Housing for a robot wrist: it bends in the forearm's fork and holds the motor that turns the tool.

Origin: where the bend axis (y) crosses the tool axis (x, forward). The fork's faces are at y = ±39, its floor at x = −79.

Right: the reducer's 60 mm output ring ends at y = −26.5, with sixteen M3 threads on 54 mm. Its 80 mm body lies outside that. A 10 × 3 mm shaft bearing sits inward of it. Left: a bearing hub with a 62 mm spigot and an 80 mm flange seats at y = 34, under six M3 screws on 70 mm, at 30°, 90°, 150°, 210°, 270° and 320° from x toward z. Front: a 70 mm motor adapter seats at x = 51.5, under eight M3 screws on 64 mm. The motor is 40 mm square, with its flats square to y and z, and 54 mm across its corners; it reaches back to x = −45.

Buffers in an arc 8 mm deep and 13 mm wide in the left cheek, at 52 mm radius, catch a stop 16 mm long along the arc with about 2.2 kN. The same cheek has a 4 mm wide zero notch, 60° from x toward z; a key enters it and its mate on the housing when the wrist is straight. The drive gives 29 N m peak. Splashes; 600 a year.

A closed room with three round seats suits a sand casting round one core. I use A356 with 4.5 mm walls, milled in three set-ups and painted. The cast sides stand at about y = ±37, which leaves 2 mm to the fork, and swell to ±37.5 toward the front, which leaves 1.5 mm.

On the right, an 82 mm recess clears the reducer's body, and a 60 H7 pilot centres its ring. The sixteen screws go in from inside. Their heads span 54 + 5.5 = 59.5 mm, so a key reaches them all through the 62 mm hole for the hub. Spot faces leave 3 mm under the heads.

In front, the adapter fits a 70 H7 seat, 5.5 mm deep, with eight M3 threads behind it.

The stop is a lug cast on the left side and milled 16 mm long along the arc. It reaches y = 46.5, 0.5 mm off the groove's floor. The blow acts about 5 mm above its root: 2,200 × 5 / 448 = 25 MPa.

CAD program (CadQuery, mm):

```python
"""Wrist body."""

import math
import cadquery as cq

DRAFT = 1.5  # on cast and moulded faces
STOCK = 2  # machining stock on castings
CORE_EDGE = 3  # radius on the edges of the cast lug
LEAD_IN = 0.5  # chamfer on seats and spigots
BOND = 0.025  # on the diameter of a bearing's seat or journal: room for retaining compound
RUNNING_GAP, CAST_GAP = 1, 2  # between a link and the next: machined faces, cast faces
FLOAT = 0.5  # left between two faces that must not meet
SCREW, PITCH, CLEARANCE, COUNTERBORE = 3, 0.5, 3.4, 6  # all screws are M3
DRILL_POINT = 0.364  # depth of a 140 degree point over its radius
NOTCH, NOTCH_DEPTH = 4, 2  # each joint has a pair of zero notches, and is mastered with a key that enters both
GEAR_5_D, GEAR_5_PILOT, GEAR_5_STACK = 80, 60, 18.5
GEAR_6_D = 70
TAIL_BORE, TAIL_D, TAIL_WIDTH = 6, 10, 3  # bearing MR106
STOP_RADIUS, STOP_WIDTH, STOP_DEPTH, STOP_STRIKER = 52, 13, 8, 16
FOREARM_GAP = 39
GEAR_5_SEAT = -45
ZERO_5 = (42.5, 49)
ZERO_5_ANGLE = 60
WRIST_ROWS = [(-25, -38, 38, 33, 4), (15, -39, 39, 36, 2.8), (61, -37.5, 37.5, 37.5, 2)]
WRIST_BARREL, WRIST_SIDE, WRIST_FRONT, WRIST_WALL = 44, FOREARM_GAP - CAST_GAP, 57, 4.5
GEAR_5_FACE, WRIST_ROOM = GEAR_5_SEAT + GEAR_5_STACK, (-21, 27.5, 42)
HUB_PILOT, HUB_FLANGE, HUB_FACE, HUB_TOP = 62, 80, 34, FOREARM_GAP - RUNNING_GAP
WRIST_ADAPTER_SEAT = 51.5
WRIST_MOUTH = 56


def polar(radius, angle):
    return radius * math.cos(math.radians(angle)), radius * math.sin(math.radians(angle))


def quarter(x, mid, reach, wide, fullness):
    """A quarter of a section at x, from the parting (y = 0, z = mid + reach) to the crown (y = wide, z = mid). Fullness 2 is an ellipse, 6 nearly square."""
    slim = math.copysign(math.tan(math.radians(DRAFT)) * abs(wide), reach)
    fine = []
    for k in range(300):
        t = k * math.pi / 600
        rise = math.sin(t) ** (2 / fullness)
        fine.append(cq.Vector(x, wide * rise, mid + (reach - slim * rise) * math.cos(t) ** (2 / fullness)))
    fine.append(cq.Vector(x, wide, mid))
    run = [0]
    for a, b in zip(fine, fine[1:]):
        run.append(run[-1] + (b - a).Length)
    points = [fine[0]]
    for k in range(1, 8):
        s = run[-1] * k / 8
        i = sum(r <= s for r in run) - 1
        points.append(fine[i] + (fine[i + 1] - fine[i]) * ((s - run[i]) / (run[i + 1] - run[i])))
    points.append(fine[-1])
    ways = [way.normalized() * (run[-1] / 8) for way in (cq.Vector(0, wide, -slim), cq.Vector(0, 0, -reach))]
    return cq.Edge.makeSpline(points, tangents=ways, parameters=[float(k) for k in range(9)], scale=False)


def row_at(rows, x):
    """The row at x, on curves that pass through the given rows, run level at both ends and never overshoot."""
    rates = [[(v - u) / (b[0] - a[0]) for u, v in zip(a, b)] for a, b in zip(rows, rows[1:])]
    slopes = [[0] * 5, *([2 * p * q / (p + q) if p * q > 0 else 0 for p, q in zip(a, b)] for a, b in zip(rates, rates[1:])), [0] * 5]
    k = max(i for i in range(len(rows) - 1) if rows[i][0] <= x)
    h = rows[k + 1][0] - rows[k][0]
    t = (x - rows[k][0]) / h
    weights = ((1 + 2 * t) * (1 - t) ** 2, t * t * (3 - 2 * t), t * (1 - t) ** 2 * h, t * t * (t - 1) * h)
    return (x, *(sum(w * v for w, v in zip(weights, values)) for values in list(zip(rows[k], rows[k + 1], slopes[k], slopes[k + 1]))[1:]))


def hull(rows, wall=0):
    """A smooth solid along x through rows (x, z0, z1, half width, fullness). It begins with half a barrel about y, and ends cut square. wall shrinks it to the room inside."""
    count = max(round((rows[-1][0] - rows[0][0]) / 14), 6)
    laid = [row_at(rows, rows[0][0] + (rows[-1][0] - rows[0][0]) * k / count) for k in range(count + 1)]
    sections = [
        [quarter(x, (z0 + z1) / 2, a * ((z1 - z0) / 2 - wall), b * (wide - wall), fullness) for a, b in ((1, 1), (-1, 1), (-1, -1), (1, -1))]
        for x, z0, z1, wide, fullness in laid
    ]
    loft = cq.Solid.makeLoft([cq.Wire.assembleEdges(edges) for edges in sections])

    left, right = sections[0][0], sections[0][3]
    half = cq.Wire.assembleEdges([left, cq.Edge.makeLine(left.endPoint(), right.endPoint()), right])
    end = (
        cq.Workplane("YZ", origin=(laid[0][0], 0, (laid[0][1] + laid[0][2]) / 2))
        .add(half)
        .toPending()
        .revolve(180, (0, 0, 0), (-1, 0, 0), combine=False, clean=False)
    )
    faces = cq.Workplane(obj=loft).faces("not <X").vals() + end.faces("not %PLANE").vals()
    return cq.Workplane(obj=cq.Solid.makeSolid(cq.Shell.makeShell(faces)))


def barrel(radius, half_width, edge):
    """A drum about y with rounded edges, and draft toward both ends."""
    end = radius - half_width * math.tan(math.radians(DRAFT))
    return (
        cq.Workplane("XY")
        .polyline([(0, -half_width), (end, -half_width), (radius, 0), (end, half_width), (0, half_width)])
        .close()
        .revolve(360, (0, 0, 0), (0, 1, 0))
        .faces("<Y or >Y")
        .edges()
        .fillet(edge)
    )


LUG_LENGTH, LUG_TOP = STOP_WIDTH - 2 * RUNNING_GAP, FOREARM_GAP + STOP_DEPTH - FLOAT


def stop_lug_outline(y):
    """The cast outline of the stop lug at y."""
    draft = (LUG_TOP + STOCK - y) * math.tan(math.radians(DRAFT))
    grow = 2 * (STOCK + draft)
    return cq.Sketch().rect(LUG_LENGTH + grow, STOP_STRIKER + grow).vertices().fillet(CORE_EDGE + draft).reset()


def stop_lug():
    """It is cast on a link's left side, and milled above its root."""
    face, root = FOREARM_GAP - RUNNING_GAP, WRIST_SIDE - WRIST_WALL
    plane = cq.Workplane("XZ", origin=(STOP_RADIUS, face, 0))
    cast = plane.placeSketch(stop_lug_outline(face), stop_lug_outline(root).moved(cq.Location((0, 0, face - root)))).loft()
    milled = cq.Workplane("XZ", origin=(STOP_RADIUS, face, 0)).rect(LUG_LENGTH, STOP_STRIKER).extrude(face - LUG_TOP)
    return cast.union(milled)


# casting
right, left, front = WRIST_ROOM
room = (
    hull(WRIST_ROWS, WRIST_WALL)
    .union(cq.Workplane("XZ").circle(WRIST_BARREL - WRIST_WALL).extrude(WRIST_SIDE, both=True))
    .intersect(cq.Workplane("XY").box(200, left - right, 200, centered=(False, False, True)).translate((front - 200, right, 0)))
)
body = barrel(WRIST_BARREL, WRIST_SIDE, 1).union(hull(WRIST_ROWS)).union(stop_lug()).cut(room)

# front face
body = body.cut(cq.Workplane("YZ", origin=(WRIST_FRONT, 0, 0)).rect(200, 200).extrude(10))

# hub recess and hub pilot
r = HUB_PILOT / 2
hub_seat = (
    cq.Workplane("XY")
    .polyline([
        (0, left - 1), (r, left - 1), (r, HUB_FACE - LEAD_IN), (r + LEAD_IN, HUB_FACE),
        ((HUB_FLANGE + 1) / 2, HUB_FACE), ((HUB_FLANGE + 1) / 2, HUB_TOP + STOCK), (0, HUB_TOP + STOCK),
    ])
    .close()
    .revolve(360, (0, 0, 0), (0, 1, 0))
)
# they fit one way only
hub_screws = (
    cq.Workplane("XZ", origin=(0, HUB_FACE, 0))
    .pushPoints([polar(35, a) for a in (30, 90, 150, 210, 270, 320)])
    .circle(SCREW / 2)
    .extrude(HUB_FACE - left + 0.5)
)
body = body.cut(hub_seat).cut(hub_screws)

# zero notch
notch = (
    cq.Workplane("XZ", origin=(0, WRIST_ROWS[-1][3], 0))
    .pushPoints([polar(sum(ZERO_5) / 2, ZERO_5_ANGLE)])
    .slot2D(ZERO_5[1] - ZERO_5[0] + NOTCH, NOTCH, ZERO_5_ANGLE)
    .extrude(NOTCH_DEPTH)
)
body = body.cut(notch)

# gear recess, gear pilot, tail bearing and room for its inner ring
recess, pilot, tail, ring = GEAR_5_D / 2 + RUNNING_GAP, GEAR_5_PILOT / 2, (TAIL_D + BOND) / 2, (TAIL_BORE + TAIL_D) / 4
step, tail_end = GEAR_5_FACE - 3, GEAR_5_FACE + TAIL_WIDTH
gear_seat = (
    cq.Workplane("XY")
    .polyline([
        (0, -FOREARM_GAP), (recess, -FOREARM_GAP), (recess, step),
        (pilot + LEAD_IN, step), (pilot, step + LEAD_IN), (pilot, GEAR_5_FACE),
        (tail + LEAD_IN, GEAR_5_FACE), (tail, GEAR_5_FACE + LEAD_IN), (tail, tail_end),
        (ring, tail_end), (ring, tail_end + FLOAT), (0, tail_end + FLOAT),
    ])
    .close()
    .revolve(360, (0, 0, 0), (0, 1, 0))
)
body = body.cut(gear_seat)

# inner ring screws of gear 5
head_seats = (
    cq.Workplane("XZ", origin=(0, right + 1, 0))
    .polarArray(27, 0, 360, 16)
    .circle(COUNTERBORE / 2)
    .extrude(right + 1 - (GEAR_5_FACE + 3))
)
clearance = (
    cq.Workplane("XZ", origin=(0, GEAR_5_FACE + 3.5, 0))
    .polarArray(27, 0, 360, 16)
    .circle(CLEARANCE / 2)
    .extrude(4)
)
body = body.cut(head_seats).cut(clearance)

# adapter seat and mouth
r = GEAR_6_D / 2
adapter_seat = (
    cq.Workplane("XY")
    .polyline([
        (WRIST_FRONT + 1, 0), (WRIST_FRONT + 1, r + LEAD_IN + 1), (WRIST_FRONT - LEAD_IN, r), (WRIST_ADAPTER_SEAT, r),
        (WRIST_ADAPTER_SEAT, WRIST_MOUTH / 2), (front - 8, WRIST_MOUTH / 2), (front - 8, 0),
    ])
    .close()
    .revolve(360, (0, 0, 0), (1, 0, 0))
)
body = body.cut(adapter_seat)

# nose screws
depth = 35 - (80.5 - WRIST_ADAPTER_SEAT) + 2 * PITCH
drilled, core = depth + 2 * PITCH, (SCREW - PITCH) / 2
tap = (
    cq.Workplane("XZ")
    .polyline([
        (0, -drilled - core * DRILL_POINT), (core, -drilled), (core, -depth),
        (SCREW / 2, -depth), (SCREW / 2, 0.01), (0, 0.01),
    ])
    .close()
    .revolve(360, (0, 0, 0), (0, 1, 0))
)
nose_screws = (
    cq.Workplane("YZ", origin=(WRIST_ADAPTER_SEAT, 0, 0))
    .polarArray(32, 22.5, 360, 8)
    .eachpoint(lambda loc: tap.val().moved(loc), useLocalCoordinates=True)
)
result = body.cut(nose_screws)
```
